This part joins the ceramic tip of a push-on vacuum nozzle to a placement head's sleeve. Distances run from the sleeve's shoulder, in mm.

- Sleeve: 8.1 h5, reaching 5.0. Its rubber ring, 8.35 outside and 0.5 thick, starts at 2.1 and must seal and hold. Two opposite keys need slots 1.2 wide, 1.5 deep.
- Tip: shank 2.3 h6 from 8.2 to 10.8, with a 1.1 air channel. Two opposite cross grooves from 8.7 to 9.5, 1.9 across their floors, lie a quarter turn from the keys. Hold it airtight, against pull and twist.
- Changer plate: two opposite grooves, 0.7 wide from 7.0, 5.0 across their floors, a quarter turn from the keys.
- Tip's face: at 15.1, within 0.1 of the sleeve's axis. It takes 5 N inward, 15 N sideways.
- Drain static charge.
- Survive washing at 60 °C.
- Weigh under 0.8 g.
- Make 50,000 a year.

Steel would weigh about 1.7 g, so the body is static-dissipative PEEK at about 0.3 g. It is injected round the tip: the resin fills the shank's grooves, seals and carries charge without glue. A shoulder round the 1.5 mm throat takes the 5 N at 2.1 MPa.

Moulding alone won't reliably hold an 8.1 H7 bore, so rim and socket are turned afterwards. The mouth opens to 8.3 mm to lead the sleeve in. An 8.18 mm groove catches the ring, beyond the key slots, where the bore is unbroken.

The skirt is 9.1 mm outside, for a 0.5 mm wall. A 10 mm collar and a 0.8 mm inside radius keep 0.72 mm at the socket's corner. The 3.8 mm chamber leaves about 0.63 mm behind the changer grooves. These grooves run the same way as the key slots, so two slides can free both. The dimple on the neck is where the gate is drilled off.

The part in build123d (millimetres):

```python
"""Body."""

from math import radians, tan
from build123d import *

SKIRT_D = 9.1
SKIRT_L, SKIRT_R = 4.6, 0.2
COLLAR_D, COLLAR_L = 10.0, 0.8
REAR_CONE_L = 1.6
NECK_D, NECK_L = 6.8, 1.6
NOSE_D, FRONT_CONE_L = 2.6, 2.2
NOTCH_W, NOTCH_L, NOTCH_LEAD = 1.2, 1.5, 0.15  # for the keys of the head's sleeve, machine maker's pattern
GROOVE_W, GROOVE_AF = 0.7, 5.0  # for the changer's plate, machine maker's pattern
DIMPLE_D, DIMPLE_ANGLE, GATE_Z = 1.2, 118, 7.9  # where the gate is trimmed off the neck
COLLAR_TOP = SKIRT_L + COLLAR_L
NECK_Z = COLLAR_TOP + REAR_CONE_L
NECK_TOP = NECK_Z + NECK_L
BODY_L = NECK_TOP + FRONT_CONE_L
DIMPLE_L = DIMPLE_D / 2 / tan(radians(DIMPLE_ANGLE / 2))
GATE = Plane((-NECK_D / 2, 0, GATE_Z), z_dir=(-1, 0, 0))
STEM_D, STEM_L = 2.3, 4.3
FACE_L, FACE_W = 1.7, 1.0
POINT_L, FLAT_L = 1.2, 2.5
PORTS, PORT_PITCH = 3, 0.5
PORT_W, PORT_L = 0.3, 0.65
WEB_SETBACK = 0.1  # the webs end under the face, so that the vacuum acts on all within the lip
WEB_L, PORT_DEPTH, CHANNEL_D = 1.2, 1.4, 1.1
SHANK_L = 2.6
ANCHOR_Z, ANCHOR_W, ANCHOR_AF, ANCHOR_R = 0.5, 0.8, 1.9, 0.15  # the body's resin fills two cross grooves
TIP_L = SHANK_L + STEM_L
SLEEVE_D = 8.1
RING_CORD = 0.5
RING_Z = 2.1
SOCKET_L, SOCKET_R = 5.8, 0.8
MOUTH_D, MOUTH_L = 8.3, 0.3  # leads in the sleeve and its ring
DETENT_D, DETENT_FLANK = 8.18, 0.1
FUNNEL_D, FUNNEL_L = 5.8, 0.7
CHAMBER_D, CHAMBER_R, CHAMBER_DRAFT = 3.8, 0.5, 3
THROAT_D, THROAT_L = 1.5, 0.6
CHAMBER_Z = SOCKET_L + FUNNEL_L
SEAT_Z = BODY_L - SHANK_L
THROAT_Z = SEAT_Z - THROAT_L
SOCKET_WALL = [(MOUTH_D / 2, 0), (SLEEVE_D / 2, MOUTH_L),
               (SLEEVE_D / 2, RING_Z - DETENT_FLANK), (DETENT_D / 2, RING_Z),
               (DETENT_D / 2, RING_Z + RING_CORD - DETENT_FLANK), (SLEEVE_D / 2, RING_Z + RING_CORD),
               (SLEEVE_D / 2, SOCKET_L)]
SEAT = Pos(Z=SEAT_Z)


def stem():
    """The tip's outer form: a round stem, its point and two slanted flats."""
    with BuildPart() as form:
        with BuildSketch(Plane.XZ):
            Polygon((0, 0), (STEM_D / 2, 0), (STEM_D / 2, TIP_L - POINT_L), (FACE_L / 2, TIP_L), (0, TIP_L), align=None)
        revolve(axis=Axis.Z)
        with BuildSketch(Plane.YZ):
            Polygon((FACE_W / 2, TIP_L), (STEM_D / 2, TIP_L - FLAT_L), (STEM_D / 2, TIP_L), align=None)
            mirror(about=Plane.YZ)
        extrude(amount=STEM_D, both=True, mode=Mode.SUBTRACT)
    return form.part


def make_tip(blank=None):
    with BuildPart() as tip:
        add(blank or stem())
        # Anchor grooves lock the shank against pulling and turning
        with BuildSketch(Plane.YZ):
            with Locations((ANCHOR_AF / 2, ANCHOR_Z)):
                RectangleRounded(STEM_D, ANCHOR_W, ANCHOR_R, align=Align.MIN)
            mirror(about=Plane.YZ)
        extrude(amount=STEM_D, both=True, mode=Mode.SUBTRACT)
        # Channel
        with BuildSketch(Plane.XY.offset(TIP_L - WEB_L)):
            Circle(CHANNEL_D / 2)
        extrude(amount=-TIP_L, mode=Mode.SUBTRACT)
        # Ports
        with BuildSketch(Plane.XY.offset(TIP_L - PORT_DEPTH)), GridLocations(PORT_PITCH, 0, PORTS, 1):
            SlotOverall(PORT_L, PORT_W, rotation=90)
        extrude(amount=TIP_L, mode=Mode.SUBTRACT)
        # Suction pocket over the webs
        with BuildSketch(Plane.XY.offset(TIP_L - WEB_SETBACK)):
            Rectangle((PORTS - 1) * PORT_PITCH, PORT_L)
        extrude(amount=TIP_L, mode=Mode.SUBTRACT)
    return tip.part


def passage(wall):
    """The room inside the body: the socket with the given wall, then funnel, chamber and throat."""
    roof = (CHAMBER_D / 2 - (THROAT_Z - CHAMBER_Z) * tan(radians(CHAMBER_DRAFT)), THROAT_Z)
    with BuildPart() as room:
        with BuildSketch(Plane.XZ) as profile:
            Polygon((0, wall[0][1]), *wall, (FUNNEL_D / 2, SOCKET_L), (CHAMBER_D / 2, CHAMBER_Z), roof,
                    (THROAT_D / 2, THROAT_Z), (THROAT_D / 2, SEAT_Z), (0, SEAT_Z), align=None)
            fillet(profile.vertices().sort_by_distance(wall[-1])[0], SOCKET_R)
            fillet(profile.vertices().sort_by_distance(roof)[0], CHAMBER_R)
        revolve(axis=Axis.Z)
    return room.part


def shell(wall):
    """The body round a socket with the given wall, from the rim to the floor."""
    rim = wall[0][1]
    with BuildPart() as body:
        # Skirt, collar, rear cone, neck and front cone
        with BuildSketch(Plane.XZ) as profile:
            Polygon((THROAT_D / 2, rim), (SKIRT_D / 2, rim), (SKIRT_D / 2, SKIRT_L), (COLLAR_D / 2, SKIRT_L), (COLLAR_D / 2, COLLAR_TOP),
                    (NECK_D / 2, NECK_Z), (NECK_D / 2, NECK_TOP), (NOSE_D / 2, BODY_L), (THROAT_D / 2, BODY_L), align=None)
            fillet(profile.vertices().sort_by_distance((SKIRT_D / 2, SKIRT_L))[0], SKIRT_R)
        revolve(axis=Axis.Z)
        add(passage(wall), mode=Mode.SUBTRACT)
        # The tip's shank is moulded in
        add(SEAT * make_tip(), mode=Mode.SUBTRACT)
        # Keying notches with their lead-ins
        with BuildSketch(Plane.YZ):
            SlotOverall(2 * NOTCH_L, NOTCH_W, rotation=90)
            RegularPolygon(NOTCH_W / 2 + NOTCH_LEAD, 4)
        extrude(amount=COLLAR_D, both=True, mode=Mode.SUBTRACT)
        # Changer grooves
        with BuildSketch(Plane.XY.offset(NECK_Z)):
            Circle(COLLAR_D / 2)
            Rectangle(2 * COLLAR_D, GROOVE_AF, mode=Mode.SUBTRACT)
        extrude(amount=GROOVE_W, mode=Mode.SUBTRACT)
    return body.part


with BuildPart() as body:
    add(shell(SOCKET_WALL))
    # Gate dimple
    with Locations(GATE.offset(-DIMPLE_L / 2)):
        Cone(0, DIMPLE_D / 2, DIMPLE_L, mode=Mode.SUBTRACT)

result = body.part
```
